The fixed frame of a small indoor positioning stage, needed 500 times a year, carries 50 N of payload, 40 N of thrust and a 200 N stop impact. From its underside, centreline and mid-travel (x toward the motor), it takes two guide rails, 60 x 5.5 x 6 mm, with undersides at z 12, inner faces at y ±10 and M3 threads at y ±12.5, x ±7.5 and ±22.5; a screw housing 15 wide, from x 7 to 33.1, with its sole at z 4.5 and M2.5 threads at x 17.8, y ±5.4; and a motor mount with a barrel 20 wide from x 33.2, a 12 wide keel, lands at z 9 and M2 screws at x 35.5, y ±7.8. A 6 mm thick lug at x -19, reaching down to z 4, must stop after ±8 mm; a 38 x 9 x 1.5 plate with M2 screws at x 0 and ±15, z 9.75 presses the +y rail outward; bench screws are M2.5 at x -30 and 35, y ±20, and sensors need M3 at x ±9.5, z 3.6 in the -y side.

Rails, screw housing and motor mount must line up, so I mill all their seats from one block of 6061-T6 in one set-up, working from the finished underside.

Two ribs rise to 12 mm under the rails. The 19 mm channel between them leaves a lip 0.5 mm thick and 0.8 mm high, against which the -y rail is pressed. On the other side the plate's foot bears on a heel 1.5 mm high. The wall above is cut back by 0.2 mm, so the plate can tilt onto the rail.

A pocket 22 mm long gives the 6 mm lug its ±8 mm. It is 1.8 mm deep and leaves 3.7 mm of floor. The housing's pocket and the keel's slot each have 0.05 mm of play. Rail and housing screws enter from below, with sunk heads, so the underside stays flat on the bench. Corner recesses at 4.75 mm keep the bench screws' heads below the 7.5 mm ledges.

The model, in CadQuery:

```python
"""Base."""

from math import radians, tan
import cadquery as cq

WIDTH = 45
TRAVEL, OVERTRAVEL = 15, 0.5
STROKE = TRAVEL / 2 + OVERTRAVEL  # from the middle to each hard stop
GUIDE_Y, GUIDE_Z = 16, 15  # centre line of each row of rollers
HOLE_ROW_Y = 20  # of the holes in the corners and ledges
EDGE_BREAK = 0.3
CORNER_R = 0.4
LEAD_IN = 0.3
THREAD_MOUTH = 0.1
POCKET_R = 2.75  # inside corners of the milled pockets
SEAT_PLAY = 0.05
PITCH = {2: 0.4, 2.5: 0.45, 3: 0.5}  # ISO metric coarse
CLEARANCE = {2: 2.2, 2.5: 2.7, 3: 3.4}
RAIL_W = 5.5
RAIL_H = 6
RAIL_GAP = 1
RAIL_BACK = RAIL_W + RAIL_GAP / 2
RAIL_HOLE_Y, RAIL_PITCH = RAIL_BACK - 2.5, 15
RAIL_HOLES_X = [(k - 1.5) * RAIL_PITCH for k in range(4)]
CARRIAGE_L = 65
BRACKET_X = -19
CBORE_D, CBORE_DEPTH = {2.5: 5, 3: 6.2}, {2.5: 2.7, 3: 3.3}
BRACKET_T = 6
BASE_L = 70
BASE_X0 = -CARRIAGE_L / 2
BASE_X1 = BASE_X0 + BASE_L
LEDGE_H, RIB_Y, RIB_H = 7.5, 15, GUIDE_Z - RAIL_H / 2
CHANNEL_W, FLOOR_H = 19, 5.5
LIP_Y, LIP_L, LIP_H = GUIDE_Y - RAIL_BACK, 54, 0.8  # datum of the -y rail
CRADLE_W, CRADLE_L = 20.1, 7  # takes the barrel of the motor mount
STEP_X, STEP_Z, KEEL_W = 33.4, 9, 12  # the mount sits on two steps, with its keel between them
RECESS, RECESS_Z = 5, 4.75
CORNER_HOLES = [(x, way * HOLE_ROW_Y) for way in (-1, 1) for x in (BASE_X0 + RECESS / 2, BASE_X1 - RECESS / 2)]
LEDGE_HOLES_X = (-25, 15, 30)
LEDGE_HOLES = [(x, way * HOLE_ROW_Y) for way in (-1, 1) for x in LEDGE_HOLES_X]
SENSOR_PITCH, SENSOR_Z = 19, 3.6
SENSOR_HOLES_X = [-SENSOR_PITCH / 2, SENSOR_PITCH / 2]
SENSOR_THREAD, SENSOR_DRILLED = 5, 6.25
INNER_SCREWS = [(x, way * (GUIDE_Y - RAIL_HOLE_Y)) for way in (-1, 1) for x in RAIL_HOLES_X]  # from the underside
STOP_L, STOP_W, STOP_DEPTH = 2 * STROKE + BRACKET_T, 13, 1.8
GIB_L = 38
GIB_T = 1.5
GIB_POCKET_L, GIB_HEEL_H, GIB_RELIEF = GIB_L + 2 * POCKET_R + 0.5, 1.5, 0.2
PRELOAD_X, PRELOAD_Z = [k * RAIL_PITCH for k in (-1, 0, 1)], (LEDGE_H + RIB_H) / 2
PRELOAD_SCREW_L, PRELOAD_HOLE_D, PRELOAD_SEAT_W = 6, 2.4, 10
PRELOAD_SEAT_Y = LIP_Y - GIB_T + PRELOAD_SCREW_L
MOTOR_X = 42.5
BARREL_END = 9.3
MOUNT_SCREW_X = -7
MOUNT_SCREW_Y = 7.8
MOUNT_SCREWS = [(MOUNT_SCREW_X, way * MOUNT_SCREW_Y) for way in (-1, 1)]
MOUNT_THREAD, MOUNT_DRILLED = 5.4, 6.6
BLOCK_X, SEAM = 7, 0.1
BLOCK_L = MOTOR_X - BARREL_END - SEAM - BLOCK_X
NECK_W = 15
TENON_DEPTH = 1
BLOCK_SCREW_X = 10.8
BLOCK_SCREW_Y = 5.4
BLOCK_SCREWS = [(BLOCK_SCREW_X, way * BLOCK_SCREW_Y) for way in (-1, 1)]
UP = (True, True, False)


def point_length(d):
    """Length of a twist drill's 118 degree point."""
    return d / 2 / tan(radians(59))


def block(length, width, height):
    """Box standing on the XY plane."""
    return cq.Workplane().box(length, width, height, centered=UP)


def rounded_block(length, width, height, r=POCKET_R):
    """Box standing on the XY plane, with rounded upright edges."""
    return block(length, width, height).edges("|Z").fillet(r)


def blind_thread(d, depth, drilled):
    """Tapped hole, with its core hole and drill point, sunk from the origin along -z."""
    core = d - PITCH[d]
    return (
        cq.Workplane("XZ")
        .polyline([
            (0, 0),
            (d / 2 + THREAD_MOUTH, 0),
            (d / 2, -THREAD_MOUTH),
            (d / 2, -depth),
            (core / 2, -depth),
            (core / 2, -drilled),
            (0, -drilled - point_length(core)),
        ])
        .close()
        .revolve(360, (0, 0), (0, 1))
        .val()
    )


centre_x = (BASE_X0 + BASE_X1) / 2
base = (
    rounded_block(BASE_L, WIDTH, LEDGE_H, CORNER_R)
    .faces("<Z").edges().chamfer(EDGE_BREAK)
    .translate((centre_x, 0, 0))
    .union(block(BASE_L, 2 * RIB_Y, RIB_H - LEDGE_H).translate((centre_x, 0, LEDGE_H)))
    .union(block(LIP_L, LIP_Y, LIP_H).translate((0, -LIP_Y / 2, RIB_H)))
)

# Screw channel with the pocket of the gib (the plate that presses the +y rail), and the steps and cradle for the motor mount
base = (
    base
    .cut(rounded_block(2 * BASE_L, CHANNEL_W, RIB_H).translate((STEP_X - BASE_L, 0, FLOOR_H)))
    .cut(block(BASE_L, KEEL_W + SEAT_PLAY, RIB_H).translate((STEP_X, 0, FLOOR_H)))
    .cut(rounded_block(GIB_POCKET_L, LIP_Y, RIB_H).translate((0, LIP_Y / 2, FLOOR_H)))
    .cut(rounded_block(2 * CRADLE_L, CRADLE_W, RIB_H).translate((BASE_X1, 0, STEP_Z)))
    .cut(block(2 * CRADLE_L, CHANNEL_W, RIB_H).translate((BASE_X1, 0, STEP_Z)))
)

# Relief above the gib's heel, and seats for the preload screws
relief_w = LIP_Y + GIB_RELIEF
base = base.cut(rounded_block(GIB_POCKET_L, relief_w, RIB_H).translate((0, relief_w / 2, FLOOR_H + GIB_HEEL_H)))
preload_seat = rounded_block(PRELOAD_SEAT_W, PRELOAD_SEAT_W, RIB_H)
for x in PRELOAD_X:
    base = base.cut(preload_seat.translate((x, PRELOAD_SEAT_Y + PRELOAD_SEAT_W / 2, LEDGE_H)))

# Pockets in the floor: the hard stops, and the seat of the screw housing
base = base.cut(
    rounded_block(STOP_L, STOP_W, STOP_DEPTH).translate((BRACKET_X, 0, FLOOR_H - STOP_DEPTH))
).cut(
    rounded_block(BLOCK_L + SEAT_PLAY, NECK_W + SEAT_PLAY, TENON_DEPTH)
    .translate((BLOCK_X + BLOCK_L / 2, 0, FLOOR_H - TENON_DEPTH))
)

# Corner recesses for M2.5 socket screws
recess = rounded_block(2 * RECESS, 2 * RECESS, LEDGE_H, RECESS / 2)
for x in (BASE_X0, BASE_X1):
    for y in (-WIDTH / 2, WIDTH / 2):
        base = base.cut(recess.translate((x, y, RECESS_Z)))
base = (
    base.edges("|X")
    .filter(lambda e: abs(e.Center().y) > HOLE_ROW_Y and e.Center().z > RECESS_Z + 1)
    .chamfer(EDGE_BREAK)
)

# Holes from above
base = (
    base.copyWorkplane(cq.Workplane("XY", origin=(0, 0, RECESS_Z)))
    .pushPoints(CORNER_HOLES)
    .hole(CLEARANCE[2.5], RECESS_Z)
    .copyWorkplane(cq.Workplane("XY", origin=(0, 0, LEDGE_H)))
    .pushPoints(LEDGE_HOLES)
    .cskHole(3, 3 + 2 * LEAD_IN, 90, LEDGE_H)
)

# Socket screws from the underside
underside = cq.Workplane(cq.Plane(origin=(0, 0, 0), xDir=(1, 0, 0), normal=(0, 0, -1)))
base = (
    base.copyWorkplane(underside)
    .pushPoints(INNER_SCREWS)
    .cboreHole(CLEARANCE[3], CBORE_D[3], CBORE_DEPTH[3], RIB_H)
    .copyWorkplane(underside)
    .pushPoints([(BLOCK_X + x, y) for x, y in BLOCK_SCREWS])
    .cboreHole(CLEARANCE[2.5], CBORE_D[2.5], CBORE_DEPTH[2.5], FLOOR_H)
)

# Motor mount, preload and sensor screws
mount_hole = blind_thread(2, MOUNT_THREAD, MOUNT_DRILLED)
sensor_hole = blind_thread(3, SENSOR_THREAD, SENSOR_DRILLED)
base = (
    base.copyWorkplane(cq.Workplane("XY", origin=(0, 0, STEP_Z)))
    .pushPoints([(MOTOR_X + x, y) for x, y in MOUNT_SCREWS])
    .cutEach(lambda loc: mount_hole.moved(loc), True)
    .copyWorkplane(cq.Workplane("ZX", origin=(0, RIB_Y, PRELOAD_Z)))
    .pushPoints([(0, x) for x in PRELOAD_X])
    .hole(PRELOAD_HOLE_D, RIB_Y - LIP_Y)
    .copyWorkplane(cq.Workplane("XZ", origin=(0, -WIDTH / 2, 0)))
    .pushPoints([(x, SENSOR_Z) for x in SENSOR_HOLES_X])
    .cutEach(lambda loc: sensor_hole.moved(loc), True)
)

result = base
```
